- First segment of a prosthetic finger. Datum: the knuckle's axis; x along the segment, y to the pad.
- Knuckle: a 3 x 16 mm dowel, fixed in this part, turns in bushes 9.5 mm across their faces. The hand leaves 17.4 mm of width and, on the back, a radius of 11.1 mm, with edges rounded to 5.4 mm. The knuckle block that holds the bushes is 9.2 mm wide and reaches 8.1 mm from the axis; its foot, from y = -3 to 1 when the segment is at 0°, runs back into the hand. The segment swings from -8° (open) to 82° (shut).
- Middle joint: a 3 x 12 mm dowel at x = 40, fixed here; the next segment is 9.2 mm wide.
- Drive: a 3 x 16 mm pin, 9 mm from the knuckle and 53° from x toward the pad. Its link, 4.4 mm wide, sits 2.3 mm off the middle, on the left in some fingers and on the right in others, and pulls with up to 600 N when the fingertip is pushed. If a knock shuts the finger, the segment must run 25° ahead of the pin.
- A spring 6.2 mm across, round a 1.5 mm thick link, pushes back with 15 N at x = 10.3, y = -2.5, on a face leaning 15°.
- 44 N sideways on the fingertip: 76 mm from the knuckle when the finger is straight, and up to 37 mm off x toward the pad when it is bent.
- A stretched rubber sleeve covers it from x = 4.7 on, and leaves the knuckle and the ears round the drive pin bare. 600 a year.

A symmetrical part works with the link on either side, so one design serves every finger of this length. It is milled from 7075-T6. The drive pin rubs in it, so that pin is greased.

A channel 9.6 mm wide runs through it for bushes, links and spring. The knuckle is 16.4 mm wide, which leaves ears of 3.4 mm. With the link off centre the nearer ear takes 68% of the pull: about 410 N on 3 x 3.4 mm is 40 MPa. Each ear has a slot 3.06 mm wide and 3.9 mm between end centres, along which the pin lags by 25°.

Ahead of the knuckle the shank narrows to 13 mm to leave room for the sleeve, with side walls of 1.7 mm. The closed back ties them together: with the finger straight, the sideways load bends the shank with about 11 MPa halfway along. With the finger bent it also twists this open channel, about an axis 13 mm behind x: 44 N x 50 mm = 2200 N mm give about 80 MPa of shear in the side walls at x = 18, where the channel is deeper and leaves a back of only 1.4 mm. 7075-T6 yields in shear at about 290 MPa.

A wall across the channel carries the spring, and a 2.6 mm slot in it lets the link through. Both dowels press into 2.98 mm holes.

The part in build123d (millimetres):

```python
"""Proximal."""

import functools
import math
from collections import namedtuple
from build123d import *

Z = Vector(0, 0, 1)
Bore = namedtuple("Bore", "at way d depth kind through lead", defaults=("drill", True, 0.2))
PITCH = {2: 0.4, 2.5: 0.45, 3: 0.5, 4: 0.7}  # metric coarse
RUN, TIGHT = 0.03, 0.02  # play of a pin in its eye, undersize of the hole that grips it


def polar(radius, angle, centre=(0, 0)):
    return centre[0] + radius * math.cos(math.radians(angle)), centre[1] + radius * math.sin(math.radians(angle))


Size = namedtuple("Size", "proximal distal half_width nut screw wire seat_lean")
LONG = Size(40, 48, 9.2, 25, 28.4, 0.7, 15)
HALF = 37
BARREL_R, BARREL_W, BARREL_EDGE, BARREL_END = 10.5, 16.4, 5, 4.5  # the bare knuckle of the proximal segment
SHANK_W = 13
SHANK_EDGE = 3
CHANNEL_W = 9.6
SEAT_AT, SEAT_BACK, SEAT_TOP, SEAT_SLOT, SEAT_R = (10.3, -2.5), 8.6, 0.5, 2.6, 1.6  # the slotted wall across the channel, on which the return spring stands
CHANNEL = [(SEAT_TOP, 50, 3.2), (-7, SEAT_BACK, SEAT_R), (-8.3, 7.5, 3.2), (-10, -4.6, 3.2)]  # each floor over and behind that wall, where it ends, and its corners
SPRING_CHANNEL = [(-5.6, 50), (-7, 19)]  # the floors ahead of it
ROOF = (-9.4, -6.8)  # the shank's back at its root and at its end
CRANK, CRANK_ANGLE, YIELD = 9, 90 - HALF, 25  # the drive pin, and how far its slot lets a finger be pushed shut
YIELD_SLOT, EAR_R = (polar(CRANK, CRANK_ANGLE), polar(CRANK, CRANK_ANGLE - YIELD)), 2.9  # the ears are as wide as the knuckle: 40 MPa under the pin at a pull of 600 N
AXLE_D = 3


def outline(*corners, mode=Mode.ADD):
    """A polygon whose corners (x, y, radius) are rounded."""
    points = [Vector(c[0], c[1]) for c in corners]
    ends, edges = [], []
    for k, (p, c) in enumerate(zip(points, corners)):
        radius = c[2] if len(c) > 2 else 0
        a, b = (points[k - 1] - p).normalized(), (points[(k + 1) % len(points)] - p).normalized()
        half = math.acos(a.dot(b)) / 2
        ends.append((p + a * radius / math.tan(half), p + b * radius / math.tan(half)))
        if radius:
            edges.append(Edge.make_three_point_arc(ends[-1][0], p + (a + b).normalized() * (radius / math.sin(half) - radius), ends[-1][1]))
    edges += [Edge.make_line(ends[k - 1][1], e[0]) for k, e in enumerate(ends) if (ends[k - 1][1] - e[0]).length > 1e-6]
    add(Face(Wire.combine(edges)[0]), mode=mode)


def belt(*circles, mode=Mode.ADD):
    """The outline that a belt takes anticlockwise round circles (x, y, radius); a negative radius makes a hollow."""
    normals, edges = [], []
    for a, b in zip(circles, circles[1:] + circles[:1]):
        normals.append(math.degrees(math.atan2(b[1] - a[1], b[0] - a[0]) - math.acos((a[2] - b[2]) / math.dist(a[:2], b[:2]))))
        edges.append(Edge.make_line(polar(a[2], normals[-1], a), polar(b[2], normals[-1], b)))
    for k, c in enumerate(circles):
        if c[2]:
            sweep = (normals[k] - normals[k - 1]) % math.copysign(360, c[2])
            edges.append(Edge.make_three_point_arc(*(polar(c[2], normals[k - 1] + sweep * t, c) for t in (0, 0.5, 1))))
    add(Face(Wire.combine(edges)[0]), mode=mode)


def block(xs, ys, zs, mode=Mode.ADD):
    """A box between three pairs of coordinates."""
    with Locations(tuple(sum(v) / 2 for v in (xs, ys, zs))):
        Box(*(abs(v[1] - v[0]) for v in (xs, ys, zs)), mode=mode)


def turned(profile, at=(0, 0, 0), way=Z, mode=Mode.ADD):
    """Revolves the corners (radius, height, rounding) about the line from at along way."""
    with BuildSketch(mode=Mode.PRIVATE) as half:
        outline(*profile)
    add(Plane(at, z_dir=way) * Solid.revolve(Plane.XZ * half.face(), 360, Axis.Z), mode=mode)


def tap_depth(b):
    """How deep the drill goes for a hole: beyond a blind thread by three pitches."""
    return b.depth + (3 * PITCH[b.d] if b.kind == "tap" and not b.through else 0)


def drill(bores):
    for b in bores:
        r = b.d / 2
        floor = [(0, b.depth)]
        if b.kind == "tap" and not b.through:
            core = r - PITCH[b.d] / 2
            floor = [(core, b.depth), (core, tap_depth(b)), (0, tap_depth(b) + 0.36 * core)]
        mouth = [(r + b.lead, 0), (r, b.lead)] if b.lead else [(r, 0)]
        turned([(0, 0), *mouth, (r, b.depth), *floor], b.at, b.way, Mode.SUBTRACT)


def pin_holes(width, *holes):
    """Reamed holes (x, y, d) through a piece that lies about z = 0."""
    return [Bore((x, y, width / 2), -Z, d, width, "ream") for x, y, d in holes]


def heading(a, b):
    return math.degrees(math.atan2(b[1] - a[1], b[0] - a[0]))


def laid(a, b):
    """The place of a link from a toward b."""
    return Pos(*a) * Rot(0, 0, heading(a, b))


def spring_seat(size):
    """The face in the proximal segment on which the return spring stands: x points out of it."""
    return Pos(*SEAT_AT) * Rot(0, 0, size.seat_lean)


def roof_line(size):
    return (BARREL_END, ROOF[0]), (size.proximal, ROOF[1])


@functools.cache
def shank(size):
    """The proximal segment's shank before it is hollowed, which is also the room in its sleeve."""
    root, end = roof_line(size)
    with BuildPart(mode=Mode.PRIVATE) as blank:
        with BuildSketch():
            belt((0, -12, 0), (size.proximal - 6, -12, 0), (size.proximal, 0, 4.9), (14, 9.9, -5), (*polar(CRANK, CRANK_ANGLE), 2.6))
            Rectangle(2 * BARREL_END, 30, mode=Mode.SUBTRACT)
        extrude(amount=SHANK_W / 2 + 1, both=True)
        with BuildSketch(Plane(laid(root, end) * Plane.YZ.location)):
            outline((0, -SHANK_W / 2, SHANK_EDGE), (25, -SHANK_W / 2), (25, SHANK_W / 2), (0, SHANK_W / 2, SHANK_EDGE))
        extrude(amount=2 * size.proximal, both=True, mode=Mode.INTERSECT)
    return blank.part


def proximal_holes(size):
    return [*pin_holes(BARREL_W, (0, 0, AXLE_D - TIGHT)), *pin_holes(SHANK_W, (size.proximal, 0, AXLE_D - TIGHT))]


def seat_x(size, y):
    return SEAT_AT[0] + (SEAT_AT[1] - y) * math.tan(math.radians(size.seat_lean))


size = LONG

side = CHANNEL_W / 2
with BuildPart() as segment:
    # the bare knuckle
    with BuildSketch(Plane.YZ):
        outline((0, -BARREL_W / 2), (0, BARREL_W / 2), (-BARREL_R, BARREL_W / 2, BARREL_EDGE), (-BARREL_R, -BARREL_W / 2, BARREL_EDGE))
    revolve(axis=Axis((0, 0, 0), -Z), revolution_arc=180)
    with BuildSketch(Plane.YZ):
        outline((3, -BARREL_W / 2), (3, BARREL_W / 2), (-BARREL_R, BARREL_W / 2, BARREL_EDGE), (-BARREL_R, -BARREL_W / 2, BARREL_EDGE))
    extrude(amount=BARREL_END)
    block((-12, BARREL_END), (3, 12), (-10, 10), Mode.SUBTRACT)
    # shank and crank ears
    add(shank(size))
    with BuildSketch():
        belt((-3, 3, 0), (BARREL_END, -1, 0), *[(*end, EAR_R) for end in YIELD_SLOT[::-1]])
    extrude(amount=BARREL_W / 2, both=True)
    # the channel for knuckle block, links and spring: its floor steps down toward the knuckle
    for floor, end, corner in CHANNEL:
        with BuildSketch(Plane.XZ.offset(-floor)):
            outline((-13, -side), (end, -side, corner), (end, side, corner), (-13, side))
        extrude(amount=-25, mode=Mode.SUBTRACT)
    lean = Plane(spring_seat(size)).y_dir
    for floor, end in SPRING_CHANNEL:
        with BuildSketch(Plane.XZ.offset(-floor)), Locations((seat_x(size, floor), 0)):
            RectangleRounded(end - seat_x(size, floor), CHANNEL_W, SEAT_R, align=(Align.MIN, Align.CENTER))
        extrude(amount=10, dir=lean, mode=Mode.SUBTRACT)
        with BuildSketch(Plane.XZ.offset(-floor)), Locations((end, 0)):
            RectangleRounded(6, CHANNEL_W, SEAT_R, align=(Align.MAX, Align.CENTER))
        extrude(amount=-10, mode=Mode.SUBTRACT)
    block((SEAT_BACK - 1, SEAT_AT[0] + 2), (SPRING_CHANNEL[0][0], 1), (-SEAT_SLOT / 2, SEAT_SLOT / 2), Mode.SUBTRACT)
    with BuildSketch():
        belt(*[(*end, AXLE_D / 2 + RUN) for end in YIELD_SLOT])
    extrude(amount=BARREL_W / 2, both=True, mode=Mode.SUBTRACT)
    drill(proximal_holes(size))

result = segment.part
```
